- Connects a spray nozzle, or a supply hose, to a stainless spray tube of 20 mm diameter and 2 mm wall.
- The tube has a 10 mm hole at each connection.
- The tube's skin lies 17 mm ahead of a 2 mm plate with a 20 mm hole. The nozzle's flange, 25 mm wide, seats on the plate's far side.
- The nipple has a G1/4 thread and reaches 13 mm from that flange. Its neck is 13.16 mm in diameter and carries an O-ring of 13 × 2.5 mm, behind which a 17 mm collar reaches 3.5 mm from the flange.
- A supply hose has the same thread, neck, ring and collar, but no plate: its 19 mm hexagon seats on the socket itself, and from there the nipple reaches 11 mm and the collar 1.5 mm.
- Pressure 25 bar. A nozzle takes 2 L/min, a supply connection 10 L/min.
- Spray chemicals inside and out.
- 2,400 a year.

The socket stands 17 mm high on the tube's crown, which fills the gap between tube and plate. Screwing the nozzle in then clamps the plate and carries the tube.

The O-ring seals radially, so tightness doesn't hang on how hard the nipple is screwed in. A mouth bored to 17.1 mm leaves 1.97 mm beside the neck, which squeezes the 2.5 mm cord by 21%, and just clears the collar that backs the ring. The ring on its neck stands 18.2 mm wide, so the edge of a mouth that opened only to 17.9 mm could nick it. The chamfer that leads it in therefore opens to 18.4 mm, over a depth of 1.2 mm. That is 0.3 mm less than the collar reaches in, so the ring lies wholly in the 17.1 mm bore, and a hose's 19 mm hexagon still seats round the chamfer. Behind the 5 mm deep mouth follow the G1/4 thread and a 10 mm bore, where 10 L/min runs at 2.1 m/s.

The foot is only 17 mm wide, for a 25 mm foot would overhang the 20 mm tube and leave nothing to weld to. From there it widens to 25 mm round the seal.

A flat foot would meet the round tube only along its crown. At its sides it would stand 4.7 mm off, too wide a gap to weld tight on a 2 mm wall. So the foot is turned 5 mm longer than the crown needs, and milled to a saddle of 10 mm radius. A spigot to locate the part would stand in the cutter's way. Instead, a 9.9 mm pin in the welding jig reaches through the 10 mm bore into the tube's hole and centres the two.

Stainless 304 resists the chemicals and welds to the tube. It is turned from bar, and the saddle is milled in a second set-up.

The model, in build123d:

```python
"""Socket."""

import math
from build123d import *

G14 = 13.16
DUCT_T = 2
SLOT_X = 1087
MANIFOLD_X = 1058
MANIFOLD_D = 20
SOCKET_D, SOCKET_L, SOCKET_BORE, SOCKET_TAP = 25, SLOT_X - DUCT_T - MANIFOLD_X - MANIFOLD_D / 2, 10, 12.5
SADDLE_DEPTH = 5  # the foot is turned so far past the tube's crown
SEAL_BORE = 17.1
SEAL_DEPTH = 5


def outline(corners):
    """A face on XY through corners (x, y) or (x, y, radius)."""
    ends, edges = [], []
    for before, corner, after in zip([corners[-1], *corners], corners, [*corners[1:], corners[0]]):
        p = Vector(corner[:2])
        if len(corner) == 2:
            ends.append((p, p))
            continue
        u, v = (Vector(before[:2]) - p).normalized(), (Vector(after[:2]) - p).normalized()
        half = math.acos(u.dot(v)) / 2
        leg = corner[2] / math.tan(half)
        ends.append((p + u * leg, p + v * leg))
        edges.append(Edge.make_three_point_arc(p + u * leg, p + (u + v).normalized() * corner[2] * (1 / math.sin(half) - 1), p + v * leg))
    edges += [Edge.make_line(a[1], b[0]) for a, b in zip(ends, [*ends[1:], ends[0]]) if (a[1] - b[0]).length > 1e-6]
    face = Face(Wire.combine(edges)[0])
    return face if face.normal_at().Z > 0 else -face


def turned(profile, mode=Mode.ADD):
    """Revolves corners (radius, z) about z."""
    revolve(Plane.XZ * outline(profile), Axis.Z, mode=mode)


SOCKET_OUT = [(8.5, -SADDLE_DEPTH), (8.5, 3), (SOCKET_D / 2, 7), (SOCKET_D / 2, SOCKET_L)]
SOCKET_IN = [(SEAL_BORE / 2 + 0.65, SOCKET_L), (SEAL_BORE / 2, SOCKET_L - 1.2), (SEAL_BORE / 2, SOCKET_L - SEAL_DEPTH)]  # the chamfer opens wider than the O-ring

with BuildPart() as socket:
    turned([(SOCKET_BORE / 2, -SADDLE_DEPTH), *SOCKET_OUT, *SOCKET_IN, (G14 / 2, SOCKET_L - SEAL_DEPTH), (G14 / 2, SOCKET_L - SOCKET_TAP),
            (5.9, SOCKET_L - SOCKET_TAP), (5.9, 2), (SOCKET_BORE / 2, 2)])
    # the saddle: the tube lies along x
    add(Solid.make_cylinder(MANIFOLD_D / 2, SOCKET_D, Plane(origin=(-SOCKET_D / 2, 0, -MANIFOLD_D / 2), z_dir=(1, 0, 0))), mode=Mode.SUBTRACT)

result = socket.part
```
